Design the right-hand member of a folding stool leg. Each of the three legs is a mirrored pair, so we need 24,000 of this hand a year.

Take the upper pivot as datum. It is 260 mm above the floor and 40 mm from the column's axis. There the pair straddles a lug 18.8 mm thick. The second pivot is 186 mm further out and 192 mm lower, where the pair straddles a strut 3 mm thick. Both pivots use 6 mm rivets, with a 0.5 mm washer on each side of the lug or strut, and must turn freely. The lower end stands upright in a rubber foot centred 200 mm out from the datum; the pocket's floor is 14 mm above the ground.

The worst leg carries 935 N, half of it on this member, acting up to 50 mm outside the second pivot. Feet also get kicked sideways. It is seen, and handled with sweaty hands.

The two pivots are 267 mm apart, and between them the gap to the mirrored strip must shrink from 20 to 4.2 mm. I stamp the part from 4 mm S355 strip and press that step into it: a 7.9 mm offset at 28 degrees, ending about 12 mm before the lower rivet's centre so that the hole stays on flat metal. The wide top spacing steadies the leg sideways.

The strip stands on edge, 20 mm deep. The foot's 468 N at 50 mm gives 23 Nm; across the rivet hole the modulus is about 259 mm³, so the stress is 90 MPa.

Past the lower pivot the outline turns down to stand upright in the foot. That turn is blanked in the flat, so it costs no bend. Holes are 6.2 mm for free pivots. The offset's inside radius is one thickness, which calls for cold-forming quality. At 24,000 a year the die pays, and chrome protects the visible faces.

CAD program (CadQuery, mm):

```python
"""Right strip."""

from math import atan2, degrees, hypot, radians, cos, sin, tan
import cadquery as cq

PIVOT_R, PIVOT_Z = 40, 260  # legs on the upper hub
KNEE_R = 226
STRUT_Z = 68
STRIP_W, STRIP_T, LEG_GAP = 20, 4, 20
JOG, JOG_FROM = 28, 14  # the pressed offset: angle, and distance from the knee's rivet
ANKLE, ANKLE_R, TOE_Z = 20, 15, 14  # past the knee each strip turns down into the foot
STRUT_T = 3
RIVET_HOLE = 6.2
NYLON_T, PLAY = 0.5, 0.1  # a washer on each side of every pivot
LEG_L = hypot(KNEE_R - PIVOT_R, PIVOT_Z - STRUT_Z)
SLOPE = degrees(atan2(PIVOT_Z - STRUT_Z, KNEE_R - PIVOT_R))
ANKLE_Z = STRUT_Z - ANKLE * sin(radians(SLOPE))
TURN = radians(90 - SLOPE)
TOE = (
    LEG_L + ANKLE + (ANKLE_Z - TOE_Z) * cos(TURN),
    -(ANKLE_Z - TOE_Z) * sin(TURN),
)
KNEE_GRIP = STRUT_T + 2 * (NYLON_T + PLAY + STRIP_T)


def near(*points):
    """Selects the edge nearest to each point."""
    selector = cq.selectors.NearestToPointSelector(points[0])
    for point in points[1:]:
        selector = selector + cq.selectors.NearestToPointSelector(point)
    return selector


def strip_outline():
    """A leg strip from the side: x runs from the pivot to the knee."""
    half = STRIP_W / 2
    miter = half * tan(TURN / 2)
    outer, inner = (LEG_L + ANKLE + miter, half), (LEG_L + ANKLE - miter, -half)
    dx, dy = half * sin(TURN), half * cos(TURN)
    toe_top, toe_bottom = (TOE[0] + dx, TOE[1] + dy), (TOE[0] - dx, TOE[1] - dy)
    return (
        cq.Workplane("XY")
        .moveTo(0, half)
        .lineTo(*outer)
        .lineTo(*toe_top)
        .lineTo(*toe_bottom)
        .lineTo(*inner)
        .lineTo(0, -half)
        .threePointArc((-half, 0), (0, half))
        .close()
        .extrude(LEG_GAP)
        .edges("|Z")
        .edges(near((*toe_top, 0), (*toe_bottom, 0)))
        .fillet(STRIP_T / 2)
        .edges("|Z")
        .edges(near((*outer, 0)))
        .fillet(ANKLE_R + half)
        .edges("|Z")
        .edges(near((*inner, 0)))
        .fillet(ANKLE_R - half)
    )


def strip_line():
    """A leg strip from above, with its pressed offset."""
    wide, knee = (LEG_GAP + STRIP_T) / 2, (KNEE_GRIP - STRIP_T) / 2
    run = (wide - knee) / tan(radians(JOG))
    half = STRIP_T / 2
    miter = half * tan(radians(JOG / 2))
    start, end = -STRIP_W, LEG_L + 4 * ANKLE
    x1, x2 = LEG_L - JOG_FROM - run, LEG_L - JOG_FROM
    top1, top2 = (x1 + miter, wide + half), (x2 + miter, knee + half)
    low1, low2 = (x1 - miter, wide - half), (x2 - miter, knee - half)
    return (
        cq.Workplane("XZ", origin=(0, 3 * STRIP_W, 0))
        .polyline(
            [
                (start, wide + half),
                top1,
                top2,
                (end, knee + half),
                (end, knee - half),
                low2,
                low1,
                (start, wide - half),
            ]
        )
        .close()
        .extrude(6 * STRIP_W)
        .edges("|Y")
        .edges(near((top1[0], 0, top1[1]), (low2[0], 0, low2[1])))
        .fillet(2 * STRIP_T)
        .edges("|Y")
        .edges(near((low1[0], 0, low1[1]), (top2[0], 0, top2[1])))
        .fillet(STRIP_T)
    )


strip = (
    strip_outline()
    .intersect(strip_line())
    .copyWorkplane(cq.Workplane("XY", origin=(0, 0, LEG_GAP)))
    .pushPoints([(0, 0), (LEG_L, 0)])
    .hole(RIVET_HOLE)
)

result = strip
```
